Handle for the latch nut of a lathe steady. The nut is a steel barrel, 31 mm across, with a reamed 9.00 mm hole straight through its axis. The handle sits in that hole and must not work loose or slide.

As the nut turns, the handle sweeps past an iron casting whose surface is 40 mm from the nut's axis at the closest point. The user needs about 5 N m to close the latch and should not have to push with more than 150 N at either end; assume he sometimes does. Bare, oily hands use it all day, in coolant. We make 200 steadies a year, with one handle each.

A plain round bar does this, so I saw it from bright C45. The size that matters is the fit. The hole is 9.00 mm, and the bar is ground centreless to 9.03. That interference holds it without a pin or a weld.

Its length is 76 mm. Each end then turns at 38 mm from the axis and passes the casting with 2 mm to spare. Two hands need 5 / 0.076 = 66 N each.

At 150 N, the 22.5 mm that stands out of the barrel is bent with 3.4 N m, or 47 MPa, so there is no call for a harder steel. Both ends are chamfered, which starts the bar in the hole and is kinder to the hand.

The model, in OpenSCAD:

```openscad
// Cross bar.

$fn = 96;

bar_d = 9;
bar_l = 76;  // its ends just clear the casting
bar = [
    [bar_d - 1, bar_l / 2],
    [bar_d + 0.03, bar_l / 2 - 1],
    [bar_d + 0.03, 1 - bar_l / 2],
    [bar_d - 1, -bar_l / 2]
];

module turned(profile) {
    rotate_extrude()
        polygon([
            [0, profile[0][1]],
            for (p = profile) [p[0] / 2, p[1]],
            [0, profile[len(profile) - 1][1]]
        ]);
}

turned(bar);
```
